- Keeps walls away from one propeller of a 200 g toy quadcopter. Plugs into the rotor pod by hand, without tools, and must stay on in a knock.
- Datum: rotor axis; heights from the ground.
- Propeller: 70 mm radius, blades between 42 and 49 mm, hub top at 51 mm.
- Pod: round, 14.1 mm radius. On its outer side is an opening 12.8 mm wide, from 23 to 27 mm high; along one side its floor is 0.8 mm higher.
- Inside, two guide walls face each other 12.9 mm apart, from 0 to 8 mm outboard of the axis, with free space past their inner ends. A bearing tower, 6.6 mm across, stands on the axis.
- Nothing may reach beyond 105 mm from the axis.
- It should be impossible to fit upside down.
- 400,000 a year; each gram costs flight time.

A guard is there to be hit, so I want a plastic that bends and comes back: polypropylene, moulded in one piece.

Two prongs run 18 mm into the pod, and a long grip resists levering better than a short plug. Each ends in a 0.8 mm barb that snaps past the inner end of its guide wall. The barb's back slopes, so a firm pull cams it free; I estimate 20 N, to be tested. One prong is 3.8 mm high and the other 3.0 mm, to match the stepped floor, so the guard can't go in upside down. A curved saddle bears on the pod and steadies it.

Two struts run out below the blades, then climb outside the tips to the rim. The rim covers 74° at a radius of 85.7 mm and clears the tips by 14 mm. A full ring would weigh far more and protect the side that faces the hull. Every section is widest at the parting line, so no side core is needed.

The part in build123d (millimetres):

```python
"""Guard. A rim on two cranked struts; every section is widest where the mould parts."""

import math
from build123d import *

CUT = Mode.SUBTRACT
DRAFT = 1.0
ARM_Z0 = 23
POD_R = 14.1
SOCKET_HALF, SOCKET_TOP, CHANNEL_X = 6.4, 27, (0, 8)  # the guard's socket, and the ribs that guide its prongs
SOCKET_FLOOR = {1: ARM_Z0, -1: ARM_Z0 + 0.8}  # one prong is lower than the other, so that the guard can't go in upside down
RIM_R, RIM_Z, RIM_ARC, RIM_SIZE = 85.7, 53.6, 74, (2.7, 4.9)
STRUT_Z, STRUT_SIZE, STRUT_ANGLE, STRUT_ROOT, ELBOW_R = 26.4, (2.2, 4.2), 22, (12.2, 9.8), 69.5
STRUT_TOP = (RIM_R - 0.4, RIM_Z - 0.7)
SADDLE_R, SADDLE_ARC, SADDLE_H, GRIP_X, GRIP_HALF = 17.2, 88, 5.6, 22.5, 3.2
STRUT_PADS, PAD = (10, 29, 48), (4, 1.6, 0.5)  # under each strut, from its root
PRONG_X, PRONG, BARB, BARB_BACK = (-3.8, 11.9), (1.9, 3), 0.8, 55  # tip and root, and the width at each; a pull of about 20 N cams the two barbs in


def sin(a):
    return math.sin(math.radians(a))


def cos(a):
    return math.cos(math.radians(a))


def tan(a):
    return math.tan(math.radians(a))


def polar(r, a):
    return r * cos(a), r * sin(a)


def oblong(x0, x1, y0, y1):
    return [(x0, y0), (x1, y0), (x1, y1), (x0, y1)]


def outline(corners, inset=0):
    """A polygon whose sides stand inset inside those through the corners."""
    points = [Vector(*p) for p in corners]
    if sum(a.cross(b).Z for a, b in zip(points, points[1:] + points[:1])) < 0:
        points.reverse()
    inward = [Vector(0, 0, 1).cross(b - a).normalized() for a, b in zip(points, points[1:] + points[:1])]
    with BuildSketch() as sketch:
        Polygon(*[p + (m + n) * (inset / (1 + m.dot(n))) for p, m, n in zip(points, inward[-1:] + inward, inward)], align=None)
    return sketch.sketch


def sector(r0, r1, a0, a1):
    """A part of a ring, as a function of the inset."""
    def shape(inset):
        with BuildSketch() as sketch:
            with BuildLine():
                arcs = [CenterArc((0, 0), r, a0 + math.degrees(inset / r), a1 - a0 - 2 * math.degrees(inset / r)) for r in (r0 + inset, r1 - inset)]
                Line(arcs[0] @ 0, arcs[1] @ 0)
                Line(arcs[0] @ 1, arcs[1] @ 1)
            make_face()
        return sketch.sketch
    return shape


def drafted(shape, z0, z1, draft=DRAFT, inset=0):
    """shape(inset), or a list of corners, carried from z0 to z1 and narrowing by the draft."""
    with BuildPart() as body:
        for z in (z0, z1):
            step = inset + abs(z - z0) * tan(draft)
            with BuildSketch(Plane.XY.offset(z)):
                add(shape(step) if callable(shape) else outline(shape, step))
        loft(ruled=True)
    return body.part


def about(middle, width):
    return middle - width / 2, middle + width / 2


def section(w, h):
    return outline([(w / 2, 0), (w / 2 - 0.15, h / 2), (0.15 - w / 2, h / 2), (-w / 2, 0), (0.15 - w / 2, -h / 2), (w / 2 - 0.15, -h / 2)])
root, elbow, top = Vector(*STRUT_ROOT, STRUT_Z), Vector(*polar(ELBOW_R, STRUT_ANGLE), STRUT_Z), Vector(*polar(STRUT_TOP[0], STRUT_ANGLE), STRUT_TOP[1])
out, rise = (elbow - root).normalized(), (top - elbow).normalized()
w, h = STRUT_SIZE
with BuildPart() as strut:
    for at, way, high in ((root, out, h), (elbow, out + rise, h + 0.2), (top, rise, RIM_SIZE[0] - 0.3)):
        with BuildSketch(Plane(at, x_dir=Vector(0, 0, 1).cross(way), z_dir=way)):
            add(section(w, high))
    loft(ruled=True)
    with Locations(*[Plane(root + out * along, x_dir=out, z_dir=(0, 0, 1)) for along in STRUT_PADS]):
        add(drafted(oblong(*about(0, PAD[0]), *about(0, PAD[1])), 0.3 - h / 2, -h / 2 - PAD[2], 5))
face, top = SOCKET_HALF - 0.1, STRUT_Z + SADDLE_H / 2
with BuildPart() as guard:
    with BuildSketch(Plane.XZ.rotated((0, 0, -RIM_ARC / 2))) as rim:
        with Locations((RIM_R, RIM_Z)):
            Trapezoid(*RIM_SIZE, 88)
        fillet(rim.vertices().group_by(Axis.Y)[-1], 0.8)
    revolve(axis=Axis.Z, revolution_arc=RIM_ARC)
    add([strut.part, strut.part.mirror(Plane.XZ)])
    add([drafted(sector(POD_R + 0.05, SADDLE_R, -SADDLE_ARC / 2, SADDLE_ARC / 2), STRUT_Z, STRUT_Z + way * SADDLE_H / 2) for way in (1, -1)])
    add(drafted(oblong(POD_R + 1, GRIP_X, -GRIP_HALF, GRIP_HALF), STRUT_Z, top, 3))
    add([drafted(oblong(*about(x, 1.1), 0.3 - GRIP_HALF, GRIP_HALF - 0.3), STRUT_Z, STRUT_Z - 0.5, 15) for x in (GRIP_X - 0.8, GRIP_X - 2.9)])  # ribs under the grip
    for side, floor in SOCKET_FLOOR.items():
        add(drafted(sector(POD_R + 0.2, SADDLE_R - 0.2, *sorted((side * 13, side * 34))), STRUT_Z - SADDLE_H / 2, STRUT_Z - SADDLE_H / 2 - 1.5, 3))  # a lug under the saddle, and a groove beside the grip
        add(drafted(oblong(POD_R - 1, SADDLE_R + 1, *about(side * (GRIP_HALF + 0.45), 0.8)), top, top - 0.5, 15), mode=CUT)
        crest = CHANNEL_X[0] - BARB / tan(BARB_BACK)  # each prong is its own latch: a blow on the rim presses the barb that it pulls on further home
        prong = [(PRONG_X[0], face - PRONG[0]), (PRONG_X[0], face - 0.5), (crest - 0.6, face + BARB), (crest, face + BARB), (CHANNEL_X[0], face), (POD_R + 0.3, face),
                 (POD_R + 0.3, face - PRONG[1]), (PRONG_X[1], face - PRONG[1]), (1, face - PRONG[0])]
        add([drafted([(x, side * y) for x, y in prong], STRUT_Z, z, 0.6) for z in (SOCKET_TOP - 0.1, floor + 0.1)])

result = guard.part
```
